Once a week somebody lifts out the worktop of a welding table to clean below it. The worktop is a 2.5 mm steel sheet with 10 mm holes. It weighs 23 kg and lies flush in a rim, so fingers can't get under it. We want a pair of hand tools that raise its edge through the outer holes, one in each hand, with 115 N on each. Below those holes 89 mm is free. Gloved hands must fit. The tools hang on the machine's wall between uses, in a dry shop with grinding dust. Quantity: 800 a year.

One bent rod can be both hook and handle, with no weld to fail. An 8 mm rod of S235 passes the 10 mm hole with room for its zinc coat.

The toe bends off the shank at a 12 mm radius on the rod's axis. Over the sheet's 2.5 mm such a curve strays only about 0.1 mm, so it threads through. It turns 100°, not 90°, so the tip points slightly up and the sheet can't slide off. It reaches 28 mm from the shank's axis.

Above a 60 mm shank the rod forms a three-cornered grip with a straight bar of 90 mm for a gloved hand. The bar is centred over the shank, so the hook hangs straight under load. The loop's end stays open. One side then carries everything: 115 N × 57 mm / 50 mm³ = 130 MPa. That falls in the grip's upper bend, and on the inside of so tight a curve the stress is a third higher: 173 MPa, still below the steel's 235.

The model, in FreeCAD:

```python
"""Lifting hook."""

import FreeCAD as App
import Part
from FreeCAD import Vector
from math import sqrt

LIFTER_D, LIFTER_R, LIFTER_TOE, LIFTER_TURN, LIFTER_SHANK, LIFTER_GRIP = 8, 12, 14, 100, 60, 90  # the worktop's lifting hooks
X = Vector(1, 0, 0)


def turned(vector, angle):
    """A vector turned about the z axis."""
    return App.Rotation(Vector(0, 0, 1), angle).multVec(vector)


def walk(start, heading, path):
    """The point and heading at which each step begins, and at the end; path has lengths and (radius, angle) turns to the left, or to the right if the angle is negative."""
    marks = [(start, heading)]
    for step in path:
        here, heading = marks[-1]
        if isinstance(step, tuple):
            radius, angle = step
            spoke = turned(X, heading + (-90 if angle > 0 else 90)) * radius
            marks.append((here - spoke + turned(spoke, angle), heading + angle))
        else:
            marks.append((here + turned(X, heading) * step, heading))
    return marks


def along(start, heading, path):
    """The edges that run along a path."""
    marks = walk(start, heading, path)
    edges = []
    for (a, way), (b, _), step in zip(marks, marks[1:], path):
        if isinstance(step, tuple):
            radius, angle = step
            middle = walk(a, way, [(radius, angle / 2)])[-1][0]
            edges.append(Part.Arc(a, middle, b).toShape())
        else:
            edges.append(Part.LineSegment(a, b).toShape())
    return edges


LIFTER_SIDE = round(LIFTER_GRIP + 2 * LIFTER_R * (sqrt(3) - 1))
LIFTER_PATH = [LIFTER_TOE, (LIFTER_R, LIFTER_TURN), LIFTER_SHANK, (LIFTER_R, -30), LIFTER_SIDE, *[(LIFTER_R, 120), LIFTER_GRIP] * 2]
LIFTER_HEADING = 90 - LIFTER_TURN
LIFTER_TIP = walk(Vector(LIFTER_GRIP / 2, 0, 0), LIFTER_HEADING, LIFTER_PATH[:-2])[-1][0] * -1


def make_lifting_hook():
    """Its toe goes through a hole of the worktop, and raises the edge for the hands. The grip's middle is the origin"""
    path = Part.Wire(along(LIFTER_TIP, LIFTER_HEADING, LIFTER_PATH))
    profile = Part.Wire(Part.Circle(LIFTER_TIP, turned(X, LIFTER_HEADING), LIFTER_D / 2).toShape())
    return path.makePipeShell([profile], True, False)


result = make_lifting_hook()
Part.show(result)
```
